A robot's electronics housing reaches forward from a seat behind the shoulder, over the moving arm. Design its floor and front, which carry the parts inside and hold a sheet cover; 3,000 a year. Places count from the shoulder axis with x to the rear, heights from the seat. The seat starts at x = 56, is 101 mm wide between its rims, and has 5.5 mm holes for M5 screws into the neck below at (87, 0) and (119, ±34), M4 threads at (64, -38) and (64, -8), and a cable way of 28 x 44 mm round (108, 0). M4 screws hold a supply bracket at (-30, 41), (10, 41) and (48, 41), and two resistors at (±36, -34) and (±36, -7). The supply weighs 1.5 kg, centred at x = 25. The cover reaches from x = -56 to 132, and its inner faces lie at y = ±48.5 and 161.5 high; its M4 screws enter at x = -48, 28 and 129 high. Eight 3 mm lamps show in front, three of them 151 high and five 139 high, each row 12.5 mm apart from y = 18.75 toward -y, from a board held at (±20, 126). The chassis must be earthed.

Floor and front are one piece of 2 mm DC01, laser-cut, bent and powder coated. One bend raises the front, 56 mm ahead of the axis. Two more fold a tab back along each side for the cover's screws.

The tabs measure 96 mm over their outer faces. At 97 mm, as much as the cover measures inside, the cover wouldn't slip on, as the coats on both take some 0.3 mm. So each tab stands 0.5 mm further in, which leaves 0.7 mm in all, and the screws close the gap. The tabs' 5.4 mm nut holes start 1.3 mm from the bend, where 2 mm sheet needs about 4 mm, so bending would pull them out of round. The cover's screws fix their place, so they are laser-cut at 4 mm and drilled to 5.4 mm after bending.

The floor overhangs the seat by 112 mm. The supply's 15 N acts 31 mm ahead of the seat's edge, which gives 15 × 31 / (96 × 2² / 6) = 7 MPa.

Two millimetres hold less than three pitches of M4, so the screws for cover, bracket and resistors go into press nuts. The opening over the cable way is 2 mm larger on every side, so the cables don't touch its cut edge. Lamps shine through eight 3.2 mm holes, and pressed standoffs in two 4.2 mm holes hold their board. A 4 mm hole takes an earth stud, and the spot round it is masked in coating, so that the earth lug bears on bare steel.

CAD program (build123d, mm):

```python
"""Housing chassis. Floor and front of the upper housing, with a tab on each side for the cover.

Heights here count from 240 mm below the seat, so the floor's underside lies at z = 240.
"""

import math
from types import SimpleNamespace as Sizes
from build123d import *

CLEAR = {2.5: 2.9, 3: 3.4, 4: 4.5, 5: 5.5, 6: 6.6, 8: 9}
CLINCH = {3: Sizes(hole=4.2, body=6.3, high=1.5), 4: Sizes(hole=5.4, body=7.9, high=2)}  # self-clinching nuts
REAR = 132
NECK_SCREWS = [(87, 0), (119, -34), (119, 34)]
DUCT_X, DUCT_L, DUCT_W = 108, 28, 44  # cable way through neck, seat and chassis
SEAT_FLOOR = 240
SEAT_SCREWS = [(64, -38), (64, -8)]
SHEET, HEAVY_SHEET = 1.5, 2
HOUSING_FRONT = -56
HOUSING_HALF = 50
TOP = 403
SIDE_SCREW_X, SIDE_SCREW_Z = -48, (268, 369)
MODE_LAMPS = [(y, 391) for y in (18.75, 6.25, -6.25)] + [(y, 379) for y in (18.75, 6.25, -6.25, -18.75, -31.25)]
LAMP_BOARD_Z = 376
LAMP_BOARD_HOLES = [(-20, -10), (20, -10)]
SUPPLY_FEET = [(-30, 41), (10, 41), (48, 41)]
RESISTORS, RESISTOR_HOLES = {"Braking resistor": (0, -34), "Stop resistor": (0, -7)}, [(-36, 0), (36, 0)]  # of the chopper, and of the dynamic brake
CHASSIS_EARTH_AT = (96, -36)
CUT = Mode.SUBTRACT


def polar(r, degrees, about=(0, 0)):
    return about[0] + r * math.cos(math.radians(degrees)), about[1] + r * math.sin(math.radians(degrees))


def turned_to(points, heading, about):
    return [polar(v, heading + 90, polar(u, heading, about)) for u, v in points]


RESISTOR_SCREWS = [p for at in RESISTORS.values() for p in turned_to(RESISTOR_HOLES, 0, at)]
FLOOR_NUTS = SUPPLY_FEET + RESISTOR_SCREWS
SIDE_SCREWS = [(SIDE_SCREW_X, z) for z in SIDE_SCREW_Z]


def outline(points, plane=Plane.XY):
    """A polygon on a plane; a third number rounds that corner."""
    with BuildSketch(plane) as sketch:
        with BuildLine():
            Polyline([p[:2] for p in points], close=True)
        make_face()
        for x, y, r in (p for p in points if len(p) > 2):
            fillet(sketch.vertices().sort_by_distance((x, y, 0))[0], r)
    return sketch.sketch.face()


def oblong(x0, x1, y0, y1, r=0, plane=Plane.XY):
    return outline([(x, y, r) if r else (x, y) for x, y in ((x0, y0), (x1, y0), (x1, y1), (x0, y1))], plane)


def height(z):
    return Plane.XY.offset(z)


def bent(points, t, plane):
    """Section of bent sheet: one face follows the points, the metal lies to their left, and the inside radius is t."""
    path = [Vector(*p) for p in points]
    ways = [(b - a).normalized() for a, b in zip(path, path[1:])]
    near, far = [], []
    for p, a, b in zip(path, ways[:1] + ways, ways + ways[-1:]):
        q, turn = p + Vector(-a.Y - b.Y, a.X + b.X) * (t / (1 + a.dot(b))), a.cross(b).Z
        near.append((p.X, p.Y, 2 * t if turn > 0 else t) if turn else (p.X, p.Y))
        far.append((q.X, q.Y, t if turn > 0 else 2 * t) if turn else (q.X, q.Y))
    return outline(near + far[::-1], plane)


def drill(plane, points, d, depth):
    """Holes from a plane into the piece that is being built."""
    add([Solid.make_cylinder(d / 2, depth, Plane(plane.from_local_coords(p), z_dir=-plane.z_dir)) for p in points], mode=CUT)


def duct(z, wider=0):
    return oblong(DUCT_X - DUCT_L / 2 - wider, DUCT_X + DUCT_L / 2 + wider, -DUCT_W / 2 - wider, DUCT_W / 2 + wider, 7, height(z))


t, half, top = HEAVY_SHEET, HOUSING_HALF - SHEET, TOP - SHEET - 0.3
tab_half = half - 0.5  # room for the coats on tabs and cover; the screws close the gap
with BuildPart() as chassis:
    extrude(bent([(HOUSING_FRONT, top), (HOUSING_FRONT, SEAT_FLOOR), (REAR - 3, SEAT_FLOOR)], t, Plane.XZ), tab_half - 2 * t - 0.5, both=True)
    extrude(oblong(HOUSING_FRONT + 7, REAR - 3, -half + 0.4, half - 0.4, 1, height(SEAT_FLOOR)), t)
    tabs = [(SIDE_SCREW_X + 8, tab_half), (HOUSING_FRONT, tab_half), (HOUSING_FRONT, -tab_half), (SIDE_SCREW_X + 8, -tab_half)]
    extrude(bent(tabs, t, height(SEAT_FLOOR + 7)), top - SEAT_FLOOR - 9, dir=(0, 0, 1))
    extrude(duct(SEAT_FLOOR, t), t, mode=CUT)  # the cut edge stays back from the cables
    floor, front = height(SEAT_FLOOR + t), Plane.YZ.offset(HOUSING_FRONT + t)
    drill(floor, NECK_SCREWS, CLEAR[5], t)
    drill(floor, SEAT_SCREWS, CLEAR[4], t)
    drill(floor, FLOOR_NUTS, CLINCH[4].hole, t)
    drill(floor, [CHASSIS_EARTH_AT], 4, t)
    drill(Plane.XZ.offset(half), SIDE_SCREWS, CLINCH[4].hole, 2 * half)  # so near the bend, they are laser-cut at 4 and drilled to size after bending
    drill(front, MODE_LAMPS, 3.2, t)
    drill(front, [(y, LAMP_BOARD_Z + z) for y, z in LAMP_BOARD_HOLES], 4.2, t)

result = chassis.part
```
